This panel closes the right end of a bench machine's cabinet and ties it to the floor plate. 200 are needed a year.

Lengths run rearward and heights upward from the shell's lower front outer corner.
- The shell is 1.5 mm painted steel with 1.5 mm inside bend radii. Its outer profile rises 50.5 mm at the front, slopes up at 30° over 168 mm to a height of 147.5 mm, runs level to 770 mm and drops to the bottom.
- At the bottom, front and rear, the shell has flanges turned 18 mm inward.
- The floor lies against the underside at height 0. Its M4 screws come from below at 120, 385 and 650 mm, 11 mm in from the cabinet's outer side.
- The end must look seamless after painting and let no fingers through.

The shell already gives the cabinet its shape, so this panel only has to fill its end and hold the floor. I cut it from 1 mm DC01, which welds to the steel shell and is painted with it. The outline follows the shell's inner faces, with 1.5 mm corners to suit its bends. The panel sits inside the end with its face flush, so the seam can be welded from outside and ground away under the paint.

Its lower edge is bent inward to an 18 mm flange. The flange is 733 mm long and stops 0.5 mm short of the shell's own flanges at each end. There the bend's relief is a slit in the face, 0.5 mm wide and 3 mm high. The bend takes up 2 mm of that height, and the last 1 mm keeps the sheet from tearing. A relief 2 mm wide and 6 mm high would leave an open notch in the painted end, to be filled over a copper bar. The slit is only half as wide as the sheet is thick, so the seam is welded with filler wire straight across it, and both slits are filled and ground flush with the seam. A 1 mm sheet would hold little more than one turn of an M4 thread, so the three holes are 5.4 mm, for pressed-in nuts.

CAD program (build123d, mm):

```python
"""Right side panel. x runs to the right from the cabinet's middle, y rearward from the shell's front, z up from the bench; the brief's height 0 is z = 73.5."""

import math
from build123d import *

UP = (0, 0, 1)
DOWN = (0, 0, -1)
LEFT = (-1, 0, 0)
CUT = Mode.SUBTRACT
CLINCH = {3: (4.2, 6.3, 1.5), 4: (5.4, 7.9, 2)}
WIDTH, DEPTH = 760, 770  # the cabinet's, outside
SHEET = 1.5
SIDE_T = 1.0
FLOOR_Z, LIP_Z, TOP_Z = 73.5, 124, 221  # the floor's upper face, the foot of the shell's slope and the shell's top
SLOPE = 30
SLOPE_RUN = (TOP_Z - LIP_Z) / math.tan(math.radians(SLOPE))
FLANGE, FLANGE_HOLE = 18, 11
RELIEF = 0.5  # the slit at each end of the bend, which the seam's weld fills
SIDE_NUT_X, SIDE_NUT_YS = WIDTH / 2 - FLANGE_HOLE, (120, 385, 650)
USB_AT, SOCKET_HOLE = (40, 105), 16.2  # a socket hole that only the left panel has


def spot(point, out=UP):
    """The place at a point whose z axis looks out of the work."""
    return Plane(point, z_dir=out).location


def on_x(x, points):
    return [(x, y, z) for y, z in points]


def patch(x0, x1, y0, y1, radius=0, mode=Mode.ADD):
    with Locations(((x0 + x1) / 2, (y0 + y1) / 2)):
        if radius:
            RectangleRounded(abs(x1 - x0), abs(y1 - y0), radius, mode=mode)
        else:
            Rectangle(abs(x1 - x0), abs(y1 - y0), mode=mode)


def rod(d, z0, z1, mode=Mode.ADD):
    with Locations((0, 0, (z0 + z1) / 2)):
        Cylinder(d / 2, abs(z1 - z0), mode=mode)


def drilled(points, out, d, depth):
    with Locations(*[spot(p, out) for p in points]):
        rod(d, -depth, 0, CUT)


def folded(plane, corners, t, r):
    """The section of a bent sheet, which lies to the left of its corners, with r inside each bend."""
    line = [Vector(*c) for c in corners]
    ways = [(b - a).normalized() for a, b in zip(line, line[1:])]
    lefts = [Vector(-w.Y, w.X) for w in ways]
    other = [p + (a + b) * (t / (1 + a.dot(b))) for p, a, b in zip(line, lefts[:1] + lefts, lefts + lefts[-1:])]
    with BuildSketch(plane) as section:
        Polygon(*[(p.X, p.Y) for p in line + other[::-1]], align=None)
        for k in range(1, len(line) - 1):
            inner, outer = (other[k], line[k]) if ways[k - 1].cross(ways[k]).Z > 0 else (line[k], other[k])
            fillet(section.vertices().sort_by_distance(inner)[0], r)
            fillet(section.vertices().sort_by_distance(outer)[0], r + t)
    return section.sketch


side = 1

outer, bend_top = side * WIDTH / 2, FLOOR_Z + 3 * SIDE_T  # the slits end one sheet thickness above the bend
inner_line = [(DEPTH - SHEET, FLOOR_Z + SHEET), (DEPTH - SHEET, TOP_Z - SHEET), (SLOPE_RUN + SHEET * math.tan(math.radians(SLOPE / 2)), TOP_Z - SHEET),
              (SHEET, LIP_Z - SHEET * math.tan(math.radians(45 - SLOPE / 2))), (SHEET, FLOOR_Z + SHEET)]
with BuildPart() as panel:
    with BuildSketch(Plane.YZ.offset(outer)) as wall:
        Polygon(*inner_line, align=None)
        fillet(wall.vertices(), SHEET)
        patch(FLANGE, DEPTH - FLANGE, FLOOR_Z, bend_top, mode=CUT)
    extrude(amount=-side * SIDE_T)
    flange = [(outer - side * FLANGE, FLOOR_Z), (outer, FLOOR_Z), (outer, bend_top)][::side]
    extrude(folded(Plane.XZ.offset(-DEPTH / 2), flange, SIDE_T, SIDE_T), DEPTH / 2 - FLANGE - RELIEF, both=True)
    drilled([(side * SIDE_NUT_X, y, FLOOR_Z) for y in SIDE_NUT_YS], DOWN, CLINCH[4][0], SIDE_T)
    if side < 0:
        drilled(on_x(outer, [USB_AT]), LEFT, SOCKET_HOLE, SIDE_T)

result = panel.part
```
